The blade pins of a folding drone propeller stand up from a hub and need their upper ends held, so that they don't bend. 1,200 a year.
Datum: rotor axis, on the tops of two hub posts.
- Posts: 11 mm across, at y = ±14, each with an M4 screw passing down through it from above.
- Pins: 7.99 mm across, at x = ±25, rising 3.42 mm above the posts. An M5 button screw with a 9.5 mm head goes into each pin from above.
- The blades turn just below, under washers 16 mm across.
- Load: about 640 N outwards at each pin at 3,600 rpm. The blade also pushes the part up there with about 170 N: 130 N from disc springs beneath it and 44 N of lift.
- The part comes off when a blade is changed.
- Rain, spray and sun.

The pull outwards lies in one plane, and the push upwards goes straight into the M5 heads, which lap 0.7 mm over the edges of their holes. So a flat plate will do. It is laser cut from 3.42 mm 6061-T6, level with the pin ends. At each pin the bearing stress is 640 / (8 × 3.42) = 23 MPa, and the metal left beside the hole sees about 16 MPa.

The laser's edge isn't true enough for the pins, and a reamer alone would follow the laser's hole. So those two holes are cut small, then bored and reamed to 8.03 mm on a mill, 50 ±0.02 mm apart. That leaves 0.04 mm over the pin: it locates, but the plate still lifts off by hand. The screw holes are plain 4.5 mm.

The outline is a cross. One bar, 20 mm wide, joins the pins and covers the 16 mm washers. The other, 12 mm wide, covers the posts. The inner corners have 3.5 mm radii. A 9 mm hole opens the centre.

The part in CadQuery (millimetres):

```python
"""Prop cap."""

import cadquery as cq

BLADE_PIVOT = 25
CAP_T = 3.42
HUB_ARM_W = 20
POST_Y = 14
POST_D = 12
PIVOT_D = 8
CAP_BORE = PIVOT_D + 0.03
CLEAR = {3: 3.4, 4: 4.5, 5: 5.5}


def hub_outline():
    arms = cq.Workplane("XY").slot2D(2 * BLADE_PIVOT + HUB_ARM_W, HUB_ARM_W).extrude(CAP_T)
    posts = cq.Workplane("XY").slot2D(2 * POST_Y + POST_D, POST_D, 90).extrude(CAP_T)
    inner_corners = cq.selectors.BoxSelector(
        (-POST_D, -(POST_Y - 1), -1), (POST_D, POST_Y - 1, CAP_T + 1)
    )
    return arms.union(posts).edges("|Z").edges(inner_corners).fillet(3.5)


cap = (
    hub_outline()
    .faces(">Z")
    .workplane(origin=(0, 0, CAP_T))
    .pushPoints([(0, -POST_Y), (0, POST_Y)])
    .hole(CLEAR[4])
    .pushPoints([(-BLADE_PIVOT, 0), (BLADE_PIVOT, 0)])
    .hole(CAP_BORE)
    .pushPoints([(0, 0)])
    .hole(9)
)

result = cap
```
